- Electromagnet's iron for a spring-applied holding brake: pulls a 50 mm armature over 0.2 mm against 142 N.
- Datum: pole face, z = 0, rearward positive. A housing wall lies at 17.5, in a bore of at least 50.6 mm.
- Centring: a 28.02 mm bore in that wall, with a bearing 1.5 mm inside it.
- Three M3 screws from behind, on a 43.4 mm circle at 60°, 180° and 300°, reaching 4.5 mm in.
- Coil: 27 to 37.8 mm across, 13.5 long; two leads leave rearward at radius 18.2, near 230°.
- Six springs, 3.6 mm across and 11.2 long with the brake on, centred on a 20.8 mm circle.
- Three M2.5 screws into the pole face, on a 44.6 mm circle at 30°, 150° and 270°, 3.6 mm deep.
- Shaft through the middle: 13.8 mm.
- Three 1.2 mm motor leads pass at radius 23.4, around 230°.
- 30,000 a year.

This is a pot magnet: an inner pole with the springs, a ring slot for the coil and an outer pole. The slot, 26.6 to 38.2 across and 14 deep, would be slow to turn, so I press the body from iron powder, sinter it, and grind both poles in one plane.

The inner pole is the tight spot. From the 15 mm bore to the slot it has 379 mm², and six 3.8 mm spring pockets leave 311. The 3.5 mm behind the slot offers π × 26.6 × 3.5 = 292 mm² to the same flux, so neither starves the other. The pockets are 11 deep, which with the 0.2 gap gives the springs their length.

A 27.9 mm pilot, 0.9 high, centres the body and stops 0.6 short of the bearing. A flat channel in the rim, with its floor at radius 22.6, lets the motor leads past inside the 50 mm outline. Screw threads are 5.3 deep on both faces, and two 1.5 mm holes let the coil's leads out.

The model, in CadQuery:

```python
"""Brake magnet body."""

import math
import cadquery as cq

PITCH = {2: 0.4, 2.5: 0.45, 3: 0.5}
DRILL_POINT = 140
LEAD_ANGLE = 230
LEAD_SPACING = 2.6
BRAKE_D = 50
BRAKE_BORE = 15
BRAKE_L = 17.5
BRAKE_PILOT = 27.9
BRAKE_PILOT_L = 0.9
BRAKE_SLOT, BRAKE_SLOT_DEPTH, BRAKE_LEAD_HOLE, BRAKE_LEAD_R = (26.6, 38.2), 14, 1.5, 18.2
BRAKE_PCD, BRAKE_MOUNT_ANGLE, SPACER_PCD, SPACER_ANGLE, BRAKE_THREAD = 43.4, 60, 44.6, 30, 5.3  # the first circle takes the M3 screws from behind, the second the M2.5 screws in the pole face
CHANNEL_W, CHANNEL_FLOOR, BRAKE_CORNER_R = 10, 22.6, 1
SPRINGS = 6
SPRING_PCD = 20.8
SPRING_POCKET = 3.8
SPRING_DEPTH = 11


def polar(r, angle):
    return r * math.cos(math.radians(angle)), r * math.sin(math.radians(angle))


def circle_of(pcd, count, start):
    return [polar(pcd / 2, start + 360 * k / count) for k in range(count)]


def lean(height, angle):
    return height * math.tan(math.radians(angle))


BRAKE_MOUNTS, SPACERS, SPRING_SEATS = circle_of(BRAKE_PCD, 3, BRAKE_MOUNT_ANGLE), circle_of(SPACER_PCD, 3, SPACER_ANGLE), circle_of(SPRING_PCD, SPRINGS, 0)
BRAKE_LEAD_ANGLES = [LEAD_ANGLE + k * math.degrees(LEAD_SPACING / BRAKE_LEAD_R) for k in (-0.5, 0.5)]
BRAKE_LEADS = [polar(BRAKE_LEAD_R, a) for a in BRAKE_LEAD_ANGLES]


def drilled_depth(d, thread):
    """Depth of the tap drill's full diameter under a blind thread."""
    return thread + 2 * PITCH[d]


def point_length(d):
    return lean(d / 2, 90 - DRILL_POINT / 2)


def tapped(d, thread):
    """A blind tapped hole that goes down from z = 0."""
    core, depth = d - PITCH[d], drilled_depth(d, thread)
    return (
        cq.Workplane("XZ")
        .polyline([(0, 0), (d / 2, 0), (d / 2, -thread), (core / 2, -thread), (core / 2, -depth), (0, -depth - point_length(core))])
        .close()
        .revolve(360, (0, 0, 0), (0, 1, 0))
    )


def brake_rim():
    """The brake's rim with the channel for the motor leads."""
    channel = (
        cq.Workplane("XY")
        .moveTo(CHANNEL_FLOOR + CHANNEL_W / 2, 0)
        .rect(CHANNEL_W, CHANNEL_W)
        .extrude(BRAKE_L)
        .edges("|Z")
        .fillet(BRAKE_CORNER_R)
    )
    return (
        cq.Workplane("XY")
        .circle(BRAKE_D / 2)
        .extrude(BRAKE_L)
        .cut(channel)
        .edges("|Z")
        .filter(lambda e: math.hypot(e.Center().x, e.Center().y) > BRAKE_D / 2 - 0.01)
        .fillet(BRAKE_CORNER_R / 2)
        .rotate((0, 0, 0), (0, 0, 1), LEAD_ANGLE)
    )


def magnet_body_compact():
    pilot = cq.Workplane("XY").circle(BRAKE_PILOT / 2).extrude(BRAKE_L + BRAKE_PILOT_L)
    bore = cq.Workplane("XY").circle(BRAKE_BORE / 2).extrude(BRAKE_L + BRAKE_PILOT_L)
    slot = cq.Workplane("XY").circle(BRAKE_SLOT[1] / 2).circle(BRAKE_SLOT[0] / 2).extrude(BRAKE_SLOT_DEPTH)
    return brake_rim().union(pilot).cut(bore).cut(slot)


spacer_hole = tapped(2.5, BRAKE_THREAD).rotate((0, 0, 0), (1, 0, 0), 180).val()
mount_hole = tapped(3, BRAKE_THREAD).translate((0, 0, BRAKE_L)).val()

body = magnet_body_compact()
body = body.cut(cq.Workplane("XY").pushPoints(SPRING_SEATS).circle(SPRING_POCKET / 2).extrude(SPRING_DEPTH))
for x, y in SPACERS:
    body = body.cut(cq.Workplane(obj=spacer_hole.translate(cq.Vector(x, y, 0))))
for x, y in BRAKE_MOUNTS:
    body = body.cut(cq.Workplane(obj=mount_hole.translate(cq.Vector(x, y, 0))))
body = body.cut(cq.Workplane("XY").pushPoints(BRAKE_LEADS).circle(BRAKE_LEAD_HOLE / 2).extrude(BRAKE_L + BRAKE_PILOT_L))

result = body
```
